- Job: close the opening in a toy robot's belly, let two blue lamps glow through, and leave three sensors a clear view.
- Datum: front face of the circuit board behind it; x from the centre line, z up from the opening's lower edge.
- Opening: 17.6 mm high, symmetric, with corners at (±12, 0), (±23, 6.2) and (±32.3, 17.6), rounded 20, 20 and 2 mm. In the shell it is 0.1 to 0.2 mm larger all round than this outline, and widens toward the board by 0.6° a side.
- The shell's inner face is 6.1 mm before the board above the opening, and about 9.5 mm below it.
- Sensors at x = -11, 0 and 11, z = 9.6. The outer two sit in tubes reaching 12.5 mm, 7.6 mm wide up to 10.1 mm and 6.1 mm beyond; the middle one has a 4 mm lens reaching 13 mm, on a body 5 mm wide that reaches 11 mm, from z = 5.2 to 12.1.
- Lamps on the board at x = ±21, z = 13.7.
- It may stand up to 3 mm proud of the belly.
- The board is screwed in last, from behind.
- Load: the 0.87 kg robot falls 0.85 m onto it.
- 100,000 a year.

The window has to pass light and take a 7 J fall, so it is injection moulded in translucent blue PC, which is tougher than a clear acrylic.

It goes in from the front. Its front is a shallow dome 1.6 mm thick, and its side walls run back to 3.7 mm before the board, where they end on a rim of the shell. Glue holds it there without screws of its own. The outline is about 0.15 mm smaller than the opening all round and widens toward the front by 0.6° a side, which is also the mould's draft.

Three 6.3 mm holes clear the sensors, with 0.1 mm round the tips of the two tubes. They run along the draw, so the mould needs no side cores. The lamps have no holes: they shine through the dome.

The rim is there for the fall. Side walls that ran back to the 1.2 mm board would pass the blow on to it: 7 J stopped within 3 mm is 2.3 kN on average, and the two 2.2 mm screws beside the window, 5 mm deep in ABS, hold about 1 kN together. Spread along 130 mm of side wall, the same force shears a 2 mm rim at 9 MPa, about a third of what ABS holds. It would also bend the wall that carries the rim to some 65 MPa, about all that ABS stands, so a two-part acrylic glue goes between that wall and the window as well as on the rim. Over their 680 mm² it is sheared at 3.4 MPa even if it takes the whole force, about half of what it holds on both plastics.

The shell's designer is asked for the rest. The opening's edge turns back as a wall 1.8 mm thick, hollowed to 1 mm below the two keys nearest above it. This wall ends in the rim, 2 mm thick and reaching 1.5 mm inward, with its front face 3.7 mm before the board, so that 1.7 mm of air keeps the blow off the board. The opening is 0.1 mm larger than its outline at the rim and widens by its 0.6° toward the front instead, the only way its mould can then draw. Without the rim only glue would hold this window, so the two parts change together.

CAD program (CadQuery, mm):

```python
"""Belly window, in the robot's frame: -y is forward, the board's front face is y = -25.9 and the opening's lower edge z = 113.8."""

import math
import cadquery as cq


def both(half):
    """Corners of a symmetric outline from those of its right half."""
    return [*half, *((-c[0], *c[1:]) for c in half[::-1] if c[0])]


DRAFT = 0.6  # ribs and pockets
WAIST_Z = 131.5
WINDOW = both([(12, 113.8, 20), (23, 120, 20), (32.3, WAIST_Z - 0.1, 2)])
WINDOW_LENS = (54, 24.8, -15, 119)  # half axes, and the middle's y and z
SENSORS = [(x, 123.4) for x in (-11, 0, 11)]
CHEST_BOARD_Y = -25.9
RIM_Y = CHEST_BOARD_Y - 3.7  # front of the shell's rim, which takes a blow on the window


def outline(corners, along, grow=0.0):
    """A closed line at y = along through counterclockwise corners (x, z, radius), offset outward by grow."""
    spots, bends = [cq.Vector(c[0], c[1], 0) for c in corners], []
    for k, corner in enumerate(corners):
        u = (spots[k] - spots[k - 1]).normalized()
        v = (spots[(k + 1) % len(spots)] - spots[k]).normalized()
        turn = u.getAngle(v)
        tip = spots[k] + cq.Vector(u.y + v.y, -u.x - v.x, 0) * (grow / (1 + u.dot(v)))
        r = corner[2] + grow
        reach = r * math.tan(turn / 2)
        middle = tip + (v - u).normalized() * (r / math.cos(turn / 2) - r)
        bends.append([(p.x, p.y) for p in (tip - u * reach, middle, tip + v * reach)])
    start, middle, end = bends[0]
    line = cq.Workplane("XZ", origin=(0, along, 0)).moveTo(*start).threePointArc(middle, end)
    for start, middle, end in bends[1:]:
        line = line.lineTo(*start).threePointArc(middle, end)
    return line.close().val()


def plate(corners, a, b, grow=0.0, draft=DRAFT):
    wider = grow + abs(b - a) * math.tan(math.radians(draft))
    solid = cq.Solid.makeLoft([outline(corners, a, grow), outline(corners, b, wider)], True)
    return cq.Workplane(obj=solid)


def ovoid(a, b, at=(0, 0, 0)):
    """The front half of an ellipsoid round x."""
    return (
        cq.Workplane("XZ", origin=at)
        .ellipseArc(a, b, 0, 180, startAtCurrent=False)
        .close()
        .revolve(180, (0, 0, 0), (1, 0, 0))
    )


a, b, y, z = WINDOW_LENS
room = plate(WINDOW, -45, CHEST_BOARD_Y, -1.6).intersect(ovoid(a - 1.6, b - 1.6, (0, y, z)))
sensors = cq.Workplane("XZ", origin=(0, -30, 0)).pushPoints(SENSORS).circle(6.3 / 2).extrude(15)
window = (
    plate(WINDOW, RIM_Y, -45, -0.05)  # widens toward the front, where it goes in
    .intersect(ovoid(a, b, (0, y, z)))
    .cut(room)
    .cut(sensors)
)

result = window
```
